- Holds a slotted optical sensor beside a linear axis, and can be shifted along it on site.
- Datum: the body's upright wall and the ledge at its foot; x along the body, zero at the sensor's beam.
- Wall: a continuous slot for M3 nuts, 15.5 above the ledge.
- Sensor: 13.6 wide, its beam slot 17 out from the wall, its sole 5.5 above the ledge. Two M3 screws at x −7, 3.5 either side of the slot's middle.
- Its plug ends at x 20. The 2.4 mm lead beyond must be held so that a tug doesn't reach the plug.
- A carriage passes overhead, 22 above the ledge. Its flag, 2 thick, hangs down to 13.5 above the ledge and runs through the sensor's beam slot.
- A tapped plate, 3 thick, goes under the sensor's screws.
- Load: only a few grams and a pull on the lead.
- 600 a year.

Sensor and wall need two faces at right angles, so this is an angle: laser-cut from 1.5 mm stainless 304 and bent once, with a 1.5 inside radius.

The shelf reaches 24 from the wall, just past the sensor. Its underside is 4 above the ledge, which leaves room for the 3 mm tapped plate. The upright ends 20.5 above the ledge, 1.5 below the passing carriage.

Two 3.4 holes, 43 apart, meet nuts in the wall's slot. Loosen both and the bracket slides, still level. The part is 52 long because it runs on past the plug to a 7 mm hole at x 35.5. A cable tie goes through it and round the shelf's rim, and takes any pull on the lead.

The model, in OpenSCAD:

```openscad
// Sensor bracket.
//
// The origin lies under the beam, on the wall, at the shelf's top, 5.5 above the ledge; the shelf reaches toward -y.
// The constants in Y and Z count from the body's middle and its base; the ledge is at Z 40.5.

$fn = 96;
eps = 0.01;

CLEAR_3 = 3.4;
UPPER_W = 118;
NUT_SLOT_Z = 56;
SENSOR_Y = -76;
SHELF_Z = 46;
SHELF_Y = -83;
BRACKET_X = [-11, 41];
BRACKET_T = 1.5;
BRACKET_R = 1.5;
BRACKET_TOP = 61;
BRACKET_SCREW_XS = [-6.5, 36.5];
SENSOR_SCREWS = [for (s = [-1, 1]) [-7, s * 3.5]];
TIE_X = 35.5;
TIE_Y = -71.5;
TIE_HOLE = 7;

reach = -SHELF_Y - UPPER_W / 2;
rise = BRACKET_TOP - SHELF_Z;
t = BRACKET_T;

// The area above and in front of a bend of radius r; all bends share one centre.
module bend(r, over = 0) {
    hull() {
        translate([-t - BRACKET_R, BRACKET_R]) circle(r);
        polygon([
            [-reach - over, BRACKET_R - r],
            [-reach - over, rise + over],
            [r - t - BRACKET_R, rise + over]
        ]);
    }
}

module outline() {
    difference() {
        bend(BRACKET_R + t);
        bend(BRACKET_R, eps);
    }
}

// A hole down from z = 0.
module drilled(d, depth) {
    translate([0, 0, -depth - eps]) cylinder(d = d, h = depth + 2 * eps);
}

difference() {
    translate([BRACKET_X[0], 0, 0])
        rotate([90, 0, 90])
            linear_extrude(BRACKET_X[1] - BRACKET_X[0]) outline();

    for (x = BRACKET_SCREW_XS)
        translate([x, 0, NUT_SLOT_Z - SHELF_Z])
            rotate([-90, 0, 0]) drilled(CLEAR_3, t);

    for (s = SENSOR_SCREWS)
        translate([s[0], SENSOR_Y + UPPER_W / 2 + s[1], 0])
            drilled(CLEAR_3, t);

    translate([TIE_X, TIE_Y + UPPER_W / 2, 0])
        drilled(TIE_HOLE, t);
}
```
